We need a cover for the service opening in the side of an ionizer bar's plastic housing. Behind it runs a high-voltage lead that a technician inspects now and then. It should open with a small screwdriver, close by hand and leave no loose parts.

Measure x along the bar, y from its front and z from its mid-plane. The opening runs from x 131.5 to 161.5 and from y 21.1 out through the back at y 45.5, with its seat at z 8. The housing's outside is at z 11.5; a groove 3 mm wide and 1.3 mm deep crosses the opening lengthwise from y 37.5 and should carry on. Behind the groove the outside is at z 11.2, with a 2 mm chamfer at the back edge. The back wall's inner face is at y 43.5.

Two ledges inside can hold the cover. Both have their undersides at z -3 and are centred on x 145, at least 9 mm long. One ends at y 23, the other starts at y 42, and the space between them is free. V-0 plastic, 10,000 a year.

The ledges face away from the opening, so two snap hooks can reach down between them and spread outward. That needs no screws, and PC-ABS V0 bends enough for it. The hatch is injection moulded with its hooks.

Each hook is 8 mm wide with a 0.8 mm barb. The rear one is the shorter, 11 mm from seat to ledge and 1.25 mm thick at its root. Its strain in closing is 1.5 x 1.25 x 0.8 / 11² = 1.2%, which PC-ABS bears repeatedly if the root is rounded. A sharp one could crack, so it has a 0.6 mm radius on its outer side, which stretches.

The barbs' holding faces slope at 45° to the ledges, because 30° is too flat. There, prying pushes the hooks free only if friction stays below tan 30° = 0.58, and PC-ABS on itself has about 0.55 to 0.7, so the hatch could lock. At 45° they let go at any friction below 1.

The blade goes into a 6 mm wide notch in the front edge, undercut so that it gets beneath a lip. Two lips at the back bear inside the housing's wall.

The plate is 29.7 mm long, which leaves 0.15 mm at each end. It repeats the housing's outline, groove included, and is cored to 1.8 mm over its front part.

CAD program (build123d, mm):

```python
"""Hatch."""

from math import radians, tan
from build123d import *

DRAFT = 1
WALL = 2
PLAY = 0.1
HALF = 11.5
BACK = 45.5
COVER_EDGE = 21
ROOM_STEP = 36.2
ROOM_BACK = BACK - WALL
GROOVE_Y, GROOVE_W, GROOVE_Z, RAIL_Z, RAIL_CHAMFER = 37.5, 3, 10.2, 11.2, 2
HATCH_X, HATCH_SEAT, HATCH_T, PRY_W, PRY_LIP = (131.5, 161.5), 8, 1.8, 6, 0.9
HOOK_X, HOOK_W, HOOK_T, BARB, CATCH_Z, CATCH_YS = 145, 8, 1.15, 0.8, -3, (23, 42)
BARB_BACK = tan(radians(45))
ROOT_R = 0.6


def across(x, way=1):
    """The plane across the bar at x, with y as its first axis, facing along way."""
    return Plane((x, 0, 0), x_dir=(0, 1, 0), z_dir=(way, 0, 0))


def level(z, way=1):
    """The level plane at z, facing up or down."""
    return Plane((0, 0, z), x_dir=(1, 0, 0), z_dir=(0, 0, way))


def span(u0, u1, v0, v1, mode=Mode.ADD):
    """A rectangle between two pairs of limits."""
    with Locations(((u0 + u1) / 2, (v0 + v1) / 2)):
        Rectangle(abs(u1 - u0), abs(v1 - v0), mode=mode)


RAIL = [(GROOVE_Y, HALF), (GROOVE_Y + 0.3, GROOVE_Z), (GROOVE_Y + GROOVE_W - 0.3, GROOVE_Z), (GROOVE_Y + GROOVE_W, RAIL_Z),
        (BACK - RAIL_CHAMFER, RAIL_Z), (BACK, RAIL_Z - RAIL_CHAMFER), (BACK + 0.2, 0)]

x0, x1, front = HATCH_X[0] + 0.15, HATCH_X[1] - 0.15, COVER_EDGE + 0.3
with BuildPart() as hatch:
    with BuildSketch(across(x0)):
        Polygon((front, HATCH_SEAT), (BACK + 0.02, HATCH_SEAT), *RAIL[-2::-1], (front + 0.06, HALF), align=None)
    extrude(amount=x1 - x0)
    with BuildSketch(level(HATCH_SEAT)):
        span(x0, x1, front, BACK + 1)
    extrude(amount=HALF, taper=DRAFT, mode=Mode.INTERSECT)
    with BuildSketch(level(HATCH_SEAT)):
        span(x0 + 1.6, x1 - 1.6, CATCH_YS[0] + 0.3, ROOM_STEP)
    extrude(amount=HALF - HATCH_T - HATCH_SEAT, taper=DRAFT, mode=Mode.SUBTRACT)
    fillet(hatch.edges(Select.LAST).group_by(Axis.Z)[-1], ROOT_R)
    # Pry notch, undercut so that a blade gets beneath its lip
    with BuildSketch(across(HOOK_X - PRY_W / 2)):
        span(COVER_EDGE, front + PRY_LIP, HATCH_SEAT, HALF)
        span(COVER_EDGE, CATCH_YS[0] + PLAY, HATCH_SEAT, HALF - PRY_LIP)
    extrude(amount=PRY_W, mode=Mode.SUBTRACT)
    # Two lips that bear inside the case's back wall
    with BuildSketch(level(HATCH_SEAT)):
        for way in (1, -1):
            span(HOOK_X + way * (HOOK_W / 2 + 1.5), HOOK_X + way * (HOOK_W + 1.5), CATCH_YS[1] - 0.3, ROOM_BACK - 0.3)
    extrude(amount=-2.5, taper=3)
    # Two snap hooks whose sloped backs let go when the hatch is pried
    with BuildSketch(across(HOOK_X - HOOK_W / 2)):
        for y, way, root in ((CATCH_YS[0], 1, HALF - 1), (CATCH_YS[1], -1, HATCH_SEAT + 1)):
            outline = [(PLAY, root), (PLAY, CATCH_Z + PLAY * BARB_BACK), (-BARB, CATCH_Z - BARB * BARB_BACK), (-BARB, CATCH_Z - 1), (0.2, CATCH_Z - 3),
                       (HOOK_T, CATCH_Z - 3), (HOOK_T + 0.2, root)]
            Polygon(*[(y + way * u, z) for u, z in outline], align=None)
    extrude(amount=HOOK_W)
    # The rear hook's root is rounded on its outer side, which stretches in closing
    with BuildSketch(across(HOOK_X - HOOK_W / 2)):
        y, z = CATCH_YS[1] - PLAY + ROOT_R, HATCH_SEAT - ROOT_R
        with BuildLine():
            CenterArc((y, z), ROOT_R, 90, 90)
            Polyline((y - ROOT_R, z), (y - 2 * ROOT_R, z + 2 * ROOT_R), (y, z + ROOT_R))
        make_face()
    extrude(amount=HOOK_W)

result = hatch.part
```
